- Joins a swivel caster to the nose of a rocking arm on a warehouse robot.
- Datum: the caster's swivel axis, x forward, y outward, z up from the caster plate's top.
- Caster plate 84 × 84 mm, four M8 screws from below on a 64 mm square. The wheel's contact trails 25 mm and can point any way.
- The arm is an upright 10 mm steel plate at y 11 to 21. Its top edge is level with z 0 and ends at x −49.
- Load: 1.1 kN upward at the wheel when braking with a full rack.
- A guide post's collar, 30 mm across, moves up and down at x −69, y −15.
- 600 a year, left and right alike if possible.

With the wheel swivelled forward, its contact is 25 + 49 = 74 mm ahead of the arm's end. The load then tries to peel the pad off with 1,100 × 0.074 = 81 N m. That settles both thickness and joint.

I use 10 mm S355, laser cut, with the four M8 threads tapped straight into it. A tongue 38 mm wide reaches 41 mm back along the arm's top edge. If the tongue alone carries the moment, its 633 mm³ see 129 MPa.

The tongue is offset outward, from y 4 to 42. That leaves 7 mm beside the arm for a 5.5 mm fillet and keeps 4 mm from the post's collar. The arm ends 7 mm behind the caster plate, so the fillet can run round its nose without a start or stop at the most loaded point.

The plate is flat and its threads go right through, so one piece turned over serves the other side.

The model, in OpenSCAD:

```openscad
// Caster pad. Welded on the rocker by a 5.5 mm fillet that runs unbroken round its nose; turned over for the right one. The origin is on the caster's swivel axis, at mid-thickness: the caster plate's top, z 0 in the brief, is at z -5 here.

$fn = 96;
eps = 0.01;

SIDES = [-1, 1];  // right, left
ENDS = [-1, 1];  // rear, front
CASTER_X = 325;
CASTER_Y = 163;
CASTER_PITCH = 64;
ARM_T = 10;
CASTER_PAD_W = 84;
CASTER_PAD_X = [277, 369];
CASTER_PAD_TONGUE = [235, 167];  // the tongue lies on the arm, beside the guide post
CORNER_R = 6;
HOLE_D = 8;

CASTER_HOLES = [for (end = ENDS, side = SIDES) [end, side] * CASTER_PITCH / 2];

rear = CASTER_PAD_X[0] - CASTER_X;
front = CASTER_PAD_X[1] - CASTER_X;
half = CASTER_PAD_W / 2;


// A rectangle between its four edges.
module span(u0, u1, v0, v1) {
    translate([u0, v0])
        square([u1 - u0, v1 - v0]);
}


// Rounds the outer and the inner corners alike.
module rounded(r) {
    offset(r = -r)
        offset(r = 2 * r)
            offset(delta = -r)
                children();
}


module outline() {
    rounded(CORNER_R) {
        span(rear, front, -half, half);
        span(CASTER_PAD_TONGUE[0] - CASTER_X, 0, CASTER_PAD_TONGUE[1] - CASTER_Y, half);
    }
}


module pad() {
    difference() {
        linear_extrude(height = ARM_T, center = true)
            outline();
        for (p = CASTER_HOLES)
            translate(p)
                cylinder(d = HOLE_D, h = ARM_T + 2 * eps, center = true);
    }
}

pad();
```
